This conductor carries earth through one tier of a 2,000 A busbar trunking length and earths its aluminium housing. Measure from mid-length and mid-height of the housing web's inner face, x outward.

- Housing, to 398 mm each way: it lies in the 1.5 mm between web and phase C's insulation. A fault presses it on the web at 2.5 bar.
- Three M8 brass studs stand on its web side at mid-length, 35 mm apart in height, each pulling 3 kN. The other side must stay smooth.
- Guard flanges, edges at x = 1.5 mm, end at 402 mm. The guards' blades stand outside the tips, inner faces at x = 31 mm, to 500 mm; a 2 mm splice plate must fit between blade and tip.
- Both tips enter joint packs: flat, 1.5 x 110 mm, middle at x = 27.75 mm, from 460 to 495 mm.
- Phase C shifts 19.5 mm outward between 407 and 439 mm. Its bare tip's face, at x = 17.25 mm, needs 8 mm clearance.

Resistance: at most 0.12 mΩ/m at 20 °C. Indoors, 35 °C, dust and splashing. 6,000 a year.

The joint pack sets 1.5 x 110 mm, so the resistance limit picks the metal. With round edges the section is 164.5 mm². Copper gives 17.24/164.5 = 0.105 mΩ/m; aluminium would give about 0.175 and fail.

Drawn flat bar is cut and bent on a CNC bender. Both ends shift 28.5 mm the same way, with bend corners at 407 and 439 mm, level with phase C's. The earth bar shifts further over the same distance, so beyond the first bend the gap to C widens, to 9.75 mm at the tips. On the other side 2.5 mm is left to the guard's blade, enough for the 2 mm splice plate. The first bend begins at 404 mm, just past the guard flange. An 8 mm centre-line radius stretches the outer surface by 0.75/8 = 9%, and leaves 53 mm of straight tip.

The bar has no holes. The studs are welded to its outer face by capacitor discharge, which leaves the inner face smooth. Tinning follows, so it covers the weld area too.

The part in build123d (millimetres):

```python
"""Earth bar.

The origin is at mid-length and mid-height, in the middle of the bar's thickness: x = -0.75 mm in the brief.
LIVE_X and EARTH_X count from the middle of the stack of bars, 9 mm inside the web's inner face.
"""

from build123d import *

LENGTH = 800
BAR_WIDTH, BAR_THICK, EARTH_THICK = 110, 3, 1.5  # drawn half hard
WRAP = 0.5
LINER = 0.25
TIP_PITCH = 17
EARTH_PITCH = 12  # from phase C; this tip keys the joint, and stands clear of the guard for a 2 mm splice plate
THROAT = 7
KNEE = 39
TIP = 95
BEND_R = 8  # on the centre line
STACK_PITCH = BAR_THICK + 2 * WRAP
STACK = 4 * STACK_PITCH + 2 * LINER + EARTH_THICK
LIVE_X = -EARTH_THICK / 2  # middle of the four live bars
EARTH_X = (STACK - EARTH_THICK) / 2
EARTH_OFFSET = LIVE_X + 1.5 * TIP_PITCH + EARTH_PITCH - EARTH_X
thick = EARTH_THICK
offset = EARTH_OFFSET
reach = TIP
skin = 0

far = [(0, LENGTH / 2 + THROAT), (offset, LENGTH / 2 + KNEE), (offset, LENGTH / 2 + reach)]
with BuildPart() as bar:
    with BuildLine() as path:
        FilletPolyline(*[(x, -y) for x, y in reversed(far)], *far, radius=BEND_R)
    with BuildSketch(Plane.XZ.offset(LENGTH / 2 + reach)):
        with Locations((offset, 0)):
            SlotOverall(BAR_WIDTH + 2 * skin, thick + 2 * skin, rotation=90)
            if skin:
                SlotOverall(BAR_WIDTH, thick, rotation=90, mode=Mode.SUBTRACT)
    sweep(path=path.wire())

result = bar.part
```
